Temperature on this laboratory bath is set with one knob, which you are to design.

Datum: the front panel's face and the shaft's axis. The shaft is a 6 mm D, its flat 1.5 mm from the axis, and ends 14.8 mm in front of the panel. The flat starts behind the knob's foot. At mid-travel the flat faces down, and the knob must then point straight up. Travel is 270 degrees, with stops in the control behind the panel.

The panel carries 31 ticks, 9 degrees apart, on a ring that starts 12 mm from the axis; users must see which tick is meant. A separate cap closes the front with a spigot 15.8 mm across and 1.5 mm long. The knob must not rub on the panel, and must come off for service with the cap left on.

Turned by hand, often wet or gloved. Indoors. 1,500 a year.

Wet fingers need grip and the ticks need a pointer, both of which a moulding gives at once. ABS is tough enough for hand loads.

The body is 21 mm across and 19 mm high, with 30 flutes. A small pointer at its foot reaches 11.25 mm from the axis, just short of the ticks. Mounted 1 mm off the panel, the knob takes in 13.8 mm of shaft.

A solid body would sink as it cools. It is therefore cored from below to 15 mm, leaving an outer wall of about 2 mm and a 9.4 mm hub. One web, about 6 mm wide, joins them opposite the pointer. It carries an M3 set screw, 6 mm above the foot, that bears on the shaft's flat. This fixes the pointer's direction, and the screw can be reached from below with the cap on.

The bore is cored undersize, then drilled to 6.1 mm for a true fit. The front has a 16 mm seat, 1.5 mm deep, for the cap.

CAD program (OpenSCAD, mm):

```openscad
// Dial knob. Its foot lies on z = 0, 1 mm in front of the panel's face; z runs along the shaft toward the user, and y points up at mid-travel.

$fn = 96;

DIAL_KNOB = [21, 19, 16];
CAP_SEAT = 1.5;
KNOB_BORE = 6.1;
KNOB_SCREW_Z = 6;
drilled = true;
eps = 0.01;

// A punch for a round hole, to both sides of the wall's plane.
module pierce(d, depth = 6) {
    cylinder(d = d, h = 2 * depth, center = true);
}

// A fluted knob with a pointer and a seat for its cap; it takes a 6 mm D shaft and a set screw from below.
module knob(d, h, seat, flutes) {
    foot = 2;
    difference() {
        union() {
            cylinder(d = d, h = foot);
            translate([0, 0, foot])
                cylinder(r1 = d / 2, r2 = d / 2 - h * tan(1.5), h = h - foot);
            translate([-0.9 / 2, d / 2 - d / 28, 0])
                cube([0.9, d / 14, foot]);
        }
        for (i = [0 : flutes - 1])
            rotate([0, 0, i * 360 / flutes])
                translate([d / 2 + 0.1, 0, 3])
                    rotate([0, -1.5, 0])
                        cylinder(r1 = 0.4, r2 = 0.55, h = h, $fn = 24);
        translate([0, 0, h])
            pierce(seat, CAP_SEAT);
    }
}

// round the hub, but for a web at the set screw
module coring() {
    difference() {
        rotate_extrude()
            polygon([[4.7, -eps], [8.4, -eps], [8.4, 0], [7.9, 15], [5, 15], [4.7, 0]]);
        rotate([90, 0, 0])
            linear_extrude(DIAL_KNOB[0])
                polygon([
                    [-2.9, -2 * eps], [2.9, -2 * eps], [2.9, 0], [3.1, 15],
                    [3.1, 15 + eps], [-3.1, 15 + eps], [-3.1, 15], [-2.9, 0]
                ]);
    }
}

difference() {
    knob(DIAL_KNOB[0], DIAL_KNOB[1], DIAL_KNOB[2], 30);
    coring();
    translate([0, 0, -eps])
        cylinder(r1 = 2.9, r2 = 2.7, h = DIAL_KNOB[1] + 2 * eps);
    if (drilled) {
        translate([0, 0, -1])
            cylinder(d = KNOB_BORE, h = DIAL_KNOB[1] + 2);
        translate([0, -6, KNOB_SCREW_Z])
            rotate([90, 0, 0])
                pierce(3);  // M3
    }
}
```
